- Connects a balancer's pull rod to the crank pin on a robot's lower arm.
- Pin end: a spherical plain bearing GE 40, outer ring 62 × 22 mm, in a fork with a 54 gap.
- Rod end: the rod's nose is threaded M36 × 2, 44 long. The rod's shoulder stands 102 mm from the pin's centre.
- Pull: 21 kN with the arm upright, up to 36 kN, swinging with every cycle.
- When the pin is taken out, the springs draw this part back about 8 mm onto the iron nose of the balancer. It must rest there safely. The nose is 90 across, with a 55 mm bronze bush in the middle.
- The rod must not unscrew in service.
- 150 a year.

The outline is flat-sided and the load is high for its size, so it is milled from 42CrMo4 and blackened.

The head is 82 across and 50 wide, which leaves 2 mm to each side of the fork. Beside the bearing the ring of steel is 10 thick; across both sides that is about 1,080 mm², or 33 MPa on average at 36 kN. The bearing goes in from one side against a shoulder, and a circlip holds it.

The shank stays 74 wide. That spans the 55 bush, so with the pin out it lands on the iron beside it, and the cover at the far end of the balancer carries no spring load.

The rod screws in against its shoulder. The thread is 48 deep for a 44 nose, so the shoulder seats before the nose bottoms. An M6 set screw from the side keeps it from turning back.

The part in FreeCAD (millimetres):

```python
"""Rod eye."""

import math
import FreeCAD as App
import Part
from FreeCAD import Vector

LEAD_IN = 0.5
FIT = 0.04  # under the diameter of a bore that takes a bearing's ring, a seal or a cap
DOWN = Vector(0, 0, -1)
AHEAD = Vector(1, 0, 0)

CLIP, GROOVE = 2, 65  # DIN 472 circlip
GROOVE_PLAY = 0.15
ROD_NOSE = (36, 44)
ROD_EYE, ROD_EYE_WIDE, ROD_EYE_LONG, EYE_BEARING = 82, 50, 102, (40, 62, 22, 28, 53)  # GE 40 UK-2RS: bore, outside, widths of outer and inner ring, ball
EYE_SHANK = 74  # wider than the rod's bush, so that it lands on the barrel's nose when the crank pin is out
SHANK_CORNER = 6
THREAD_PITCH = 2

half = ROD_EYE_WIDE / 2


def polar(radius, angle, about=(0, 0)):
    return Vector(about[0] + radius * math.cos(angle), about[1] + radius * math.sin(angle), -half)


# Outline: the round eye, with straight flanks tangent to the shank's rounded corners
x, y = SHANK_CORNER - ROD_EYE_LONG, EYE_SHANK / 2 - SHANK_CORNER
normal = math.atan2(y, x) - math.acos((ROD_EYE / 2 - SHANK_CORNER) / math.hypot(x, y))
upper, lower = (x, y), (x, -y)

eye_top = polar(ROD_EYE / 2, normal)
eye_bottom = polar(ROD_EYE / 2, -normal)
upper_flank = polar(SHANK_CORNER, normal, upper)
upper_end = Vector(-ROD_EYE_LONG, y, -half)
lower_end = Vector(-ROD_EYE_LONG, -y, -half)
lower_flank = polar(SHANK_CORNER, -normal, lower)

outline = Part.Wire([
    Part.Arc(eye_bottom, polar(ROD_EYE / 2, 0), eye_top).toShape(),
    Part.LineSegment(eye_top, upper_flank).toShape(),
    Part.Arc(upper_flank, polar(SHANK_CORNER, (normal + math.pi) / 2, upper), upper_end).toShape(),
    Part.LineSegment(upper_end, lower_end).toShape(),
    Part.Arc(lower_end, polar(SHANK_CORNER, -(normal + math.pi) / 2, lower), lower_flank).toShape(),
    Part.LineSegment(lower_flank, eye_bottom).toShape(),
])
eye = Part.Face(outline).extrude(Vector(0, 0, ROD_EYE_WIDE))

# Bearing seat, with its lead-in
seat = (EYE_BEARING[1] - FIT) / 2
floor = -EYE_BEARING[2] / 2
eye = eye.cut(Part.makeCylinder(seat, half + 1 - floor, Vector(0, 0, floor)))
eye = eye.cut(Part.makeCone(seat, seat + LEAD_IN, LEAD_IN, Vector(0, 0, half - LEAD_IN)))

# Circlip groove, against the bearing's outer ring
eye = eye.cut(Part.makeCylinder(GROOVE / 2, CLIP + GROOVE_PLAY, Vector(0, 0, EYE_BEARING[2] / 2)))

# Opening below the bearing's shoulder
eye = eye.cut(Part.makeCylinder((EYE_BEARING[1] - 6) / 2, half + 1, Vector(0, 0, -half - 1)))

# Rod thread, and the tapping drill beyond it
depth = ROD_NOSE[1] + 4
eye = eye.cut(Part.makeCylinder(ROD_NOSE[0] / 2, depth + 1, Vector(-ROD_EYE_LONG - 1, 0, 0), AHEAD))
eye = eye.cut(Part.makeCylinder((ROD_NOSE[0] - THREAD_PITCH) / 2, depth + 3 * THREAD_PITCH, Vector(-ROD_EYE_LONG, 0, 0), AHEAD))

# Set screw's thread, M6, down into the rod thread
eye = eye.cut(Part.makeCylinder(6 / 2, 10 + 1, Vector(ROD_NOSE[1] / 2 - ROD_EYE_LONG, 0, half + 1), DOWN))

result = eye
Part.show(result)
```
